A cargo box hangs under a drone by slots in its side walls, and this piece swings on a 5 mm shaft to catch one slot and is itself moved by a push rod. Taking the shaft's axis as datum, the 1 mm wall hangs straight below it; the slot is 9 mm wide and runs from 31 to 42 mm down, and a runner on the wall's outside reaches 5.3 mm outward from 25 to 30 mm down. The rod's 4 mm pin sits 31 mm from the axis, 15 degrees outward of straight up, and a 9 mm hub on the shaft is joined to one flat side. The box arrives up to 1 mm low and must be lifted; a hard landing with the cargo off centre puts up to 60 N on the slot's edge. It works in rain, and 200 are needed a year.

All the work is in one plane, so this is a flat piece, laser-cut from 3.04 mm stainless 304. It doesn't rust, and it can be welded to the hub and the pin.

The toe's upper edge is an arc of 31 mm radius about the shaft. It slides under the slot's edge without changing the box's height, and the load hangs straight below the pivot, so it does not turn the hook open. Toward the tip the edge drops by 2.5 mm, a ramp that picks up a box 1 mm low.

The shank leaves the pivot 21 degrees outward, and so passes the runner with about 1 mm to spare; the arc below clears the runner's lower corner by 0.5 mm. That offset bends the shank: 60 N x 12.2 mm over a 6 x 3.04 mm section is 40 MPa.

The eye round the shaft is 11 mm across, which leaves a 1 mm ledge for welding the hub. The lever's end has a 4.1 mm hole for the pin.

CAD program (FreeCAD, mm):

```python
"""Lever hook."""

import math

import FreeCAD as App
import Part
from FreeCAD import Vector


def sin(a):
    return math.sin(math.radians(a))


def cos(a):
    return math.cos(math.radians(a))


LINK_T = 3.04
HOOK_R, HOOK_W, HOOK_EYE_D, SHANK_ANGLE = 31, 6, 11, 21  # the box hangs plumb under the pivots, and so doesn't turn the hooks
TOE_ANGLE, TIP_ANGLE, TOE_LEAD = -17, -29, 2.5  # the toe's ramp lifts a box that comes in low
LEVER_L, LEVER_LEAN, EYE_D = 31, 15, 9
BAR_SHAFT_D = 5
PIN_D = 4


def polar(r, a, side=0):
    """From a hook's pivot: a runs from straight down, outward; side is square to r."""
    return Vector(r * sin(a) + side * cos(a), -r * cos(a) + side * sin(a), -LINK_T / 2)


def line(a, b):
    return Part.LineSegment(a, b).toShape()


def arc(a, b, c):
    return Part.Arc(a, b, c).toShape()


def plate(edges):
    return Part.Face(Part.Wire(edges)).extrude(Vector(0, 0, LINK_T))


def disc(spot, d):
    return Part.makeCylinder(d / 2, LINK_T, spot)


mid, back, nose = HOOK_R + HOOK_W / 2, HOOK_R + HOOK_W, HOOK_R + TOE_LEAD
half = HOOK_W / 2
pivot = polar(0, 0)

# shank and hook, with the corner where the shank's inner side meets the hook
corner = polar(HOOK_R, SHANK_ANGLE - math.degrees(math.asin(half / HOOK_R)))
shank = plate([
    line(polar(0, SHANK_ANGLE, half), polar(mid, SHANK_ANGLE, half)),
    arc(polar(mid, SHANK_ANGLE, half),
        polar(mid + half * sin(45), SHANK_ANGLE, half * cos(45)),
        polar(back, SHANK_ANGLE)),
    arc(polar(back, SHANK_ANGLE), polar(back, 0), polar(back, TIP_ANGLE)),
    arc(polar(back, TIP_ANGLE), polar((nose + back) / 2, TIP_ANGLE - 2.4), polar(nose, TIP_ANGLE)),
    line(polar(nose, TIP_ANGLE), polar(HOOK_R, TOE_ANGLE)),
    arc(polar(HOOK_R, TOE_ANGLE), polar(HOOK_R, 0), corner),
    line(corner, polar(0, SHANK_ANGLE, -half)),
    line(polar(0, SHANK_ANGLE, -half), polar(0, SHANK_ANGLE, half)),
])

lever = plate([
    line(polar(0, -LEVER_LEAN, -EYE_D / 2), polar(-LEVER_L, -LEVER_LEAN, -EYE_D / 2)),
    arc(polar(-LEVER_L, -LEVER_LEAN, -EYE_D / 2),
        polar(-LEVER_L - EYE_D / 2, -LEVER_LEAN),
        polar(-LEVER_L, -LEVER_LEAN, EYE_D / 2)),
    line(polar(-LEVER_L, -LEVER_LEAN, EYE_D / 2), polar(0, -LEVER_LEAN, EYE_D / 2)),
    line(polar(0, -LEVER_LEAN, EYE_D / 2), polar(0, -LEVER_LEAN, -EYE_D / 2)),
])

# the eye's seam is turned into the lever
eye = disc(pivot, HOOK_EYE_D)
eye.rotate(Vector(0, 0, 0), Vector(0, 0, 1), 90 - LEVER_LEAN)

hook = eye.multiFuse([shank, lever]).removeSplitter()
hook = hook.cut(disc(polar(-LEVER_L, -LEVER_LEAN), PIN_D + 0.1))

corner_mid = corner + Vector(0, 0, LINK_T / 2)
hook = hook.makeFillet(1.5, [e for e in hook.Edges if e.CenterOfMass.distanceToPoint(corner_mid) < 0.01])
hook = hook.cut(disc(pivot, BAR_SHAFT_D + 0.2))

result = hook
Part.show(result)
```
